- Clear window over the display of a data recorder that lives outdoors on a ground-testing rig.
- It lies on the outside of a flat, painted steel face, about 120 high. Datum: the centre of the opening, which is 74 wide and 42 high.
- Four spacers for the display end flush in that face, in 4.2 mm holes at ±44 across and ±32 up. Water must not get in past them.
- Push buttons with 18 mm heads stand at ±75 across and ±22 up, and are worked with gloves.
- Rain, sun, mud wiped off with a sleeve.
- 40 a year.

The opening alone would need a small pane, but the four spacer holes lie outside it and would leak. I make the pane 104 × 78, so one sheet glued to the face covers opening and holes together. It reaches about 5 mm past the holes at top and bottom and 6 at the sides, and the glue seals all of them without a gasket or screws.

Its edge stays 14 mm from the button heads, enough for a gloved finger.

The material is 2 mm acrylic, cut by laser. It stays clear in the sun, and the cut edge needs no polishing. It scratches more easily than glass, but it stands a knock better, and a new one is cheap. The corners are rounded at 4 mm, so that a sleeve doesn't catch and lift them.

CAD program (build123d, mm):

```python
"""Pane."""

from build123d import *

PANE = (104, 78, 2)


def outline(plane, points):
    """A closed outline; a point (x, y, r) is a rounded corner."""
    if sum(a[0] * b[1] - a[1] * b[0] for a, b in zip(points, points[1:] + points[:1])) < 0:
        points = points[::-1]
    with BuildSketch(plane) as sketch:
        Polygon(*[p[:2] for p in points], align=None)
        for x, y, r in (p for p in points if len(p) > 2):
            fillet(sketch.vertices().sort_by_distance((x, y, 0))[0], r)
    return sketch.sketch


def panel(plane, x0, y0, x1, y1, r=0):
    return outline(plane, [(x, y, r) if r else (x, y) for x, y in ((x0, y0), (x1, y0), (x1, y1), (x0, y1))])


with BuildPart() as pane:
    extrude(panel(Plane.XY, -PANE[0] / 2, -PANE[1] / 2, PANE[0] / 2, PANE[1] / 2, 4), PANE[2])

result = pane.part
```
